If a centrifuge rotor bursts, nothing may fly out level between the guard round the bowl and the lid. This part hangs from the lid's 2 mm stainless plate and closes that gap.

Measure down from the plate's underside and out from the rotor axis. The guard's top edge is 14.5 mm down, at 106 mm radius. The bowl's rubber seal has an inside radius of 99 mm, and its body begins 4.5 mm down. Cooling air rises between this part and the seal, then leaves over the seal through a rear gap of 60°, 4.5 mm high. This part must not throttle it. In the top 22 mm, the rotor and its cover stay within 70 mm radius.

The rotor holds 4.3 kJ. A single filled tube of 2.8 g leaves at 0.070 × 1,571 = 110 m/s, with 17 J. The part is exposed to spills and to 70 % ethanol. Plan for 3,000 a year.

A plain ring, 20 mm deep, does this. Its lower edge hangs 5.5 mm below the guard's top edge, so every level path meets steel.

The outside radius is 93 mm, which leaves the air enough room. Over the rear 60°, the space to the seal is π × (99² − 93²) / 6 = 600 mm². The outlet above the seal has about 470 mm². At 95 mm radius the space would shrink to about 410 mm², less than the outlet.

The ring is a strip of 2 mm stainless 304, laser cut, rolled and closed with a butt weld. It has the same material and thickness as the lid plate, so the two weld together well. Stitches round the inside hold it. After welding, pickling takes off the heat tint, and passivating then restores the resistance to spills and ethanol at the seams. Whether 2 mm stops the fragments must be shown in a burst test.

With the lid open, the ring's lower edge faces the hand that wipes off a spill. Left square, as the laser cuts it, this edge could cut the hand, so both its corners are broken by 0.3 mm. This is done on the flat strip, before it is rolled, and by hand at the butt weld, once that is ground flush. The full 2 mm still reaches 5.2 mm below the guard's top edge.

The model, in OpenSCAD:

```openscad
// Lid ring. Hangs into the bowl below the guard ring's top edge: fragments meet steel at every height, and the air leaves round it.
// z = 0 is the ring's lower edge; its top, at z = 20, meets the underside of the lid plate.

$fn = 180;

LID_T = 2;
LID_RING = [93, 20];  // outer radius, depth
EDGE_BREAK = 0.3;     // on both corners of the lower edge, which a hand meets when the lid is open

// A tube whose lower edge is broken inside and outside.
module tube(outer, inner, length, broken) {
    rotate_extrude()
        polygon([[inner / 2 + broken, 0], [outer / 2 - broken, 0], [outer / 2, broken],
                 [outer / 2, length], [inner / 2, length], [inner / 2, broken]]);
}

r = LID_RING[0];
depth = LID_RING[1];

tube(2 * r, 2 * (r - LID_T), depth, EDGE_BREAK);
```
